Insulation is needed inside a battery pack, between live metal bars and the back of a circuit board.

Three cells stand side by side, 42 mm in all. A row of bars, 1 mm thick and 10 high, is welded across their ends. The board stands 3 mm off the bars' faces, and its solder pins project up to 1.2 mm into that gap. If the board flexes or a pin is left long, it must not touch a bar.

From the bars' centre line, each bar has a tab that bends away toward the board, starting 5.5 to one side; it must stay free. On the other side the cells end at 10.5.

There are two such rows in each pack, so 4,000 pieces a year. They are put on by hand before the board, and have to stay put through vibration and 55 °C.

A flat strip stuck to the bars does this without any fixing. I use self-adhesive, flame-retardant polycarbonate sheet, 0.5 thick, cut on a steel-rule die. Of the 3 mm gap, 1.3 remains between the strip and the longest pins.

One strip covers the whole row. It is 41.5 long, just under the width of three cells, so it also bridges the gaps between bars and there is only one piece to place.

Its width is 15. One edge lies where the tabs begin to bend, at 5.5 from the centre line, and the other at 9.5. That is 4.5 beyond the bars' outer edge, so a pin just outside the bar still meets plastic, and the strip stays within the cells' ends. The corners are rounded by 1, as sharp ones peel first.

The part in CadQuery (millimetres):

```python
"""Front bar shield. y = 0 is the strip's own middle, 2 from the bars' centre line on the side away from the tabs; z = 0 is its sticky back."""

import cadquery as cq

cell_t = 14
block_y = 71
blocks = [(3, -block_y + 1.5 * cell_t), (2, block_y - cell_t)]  # cells in each block, and its middle
shield_w = 15
shield_t = 0.5


def plate(length, width, thickness, r):
    return (
        cq.Workplane("XY")
        .box(length, width, thickness, centered=(True, True, False))
        .edges("|Z")
        .fillet(r)
    )


cells = blocks[0][0]

result = plate(cells * cell_t - 0.5, shield_w, shield_t, 1)
```
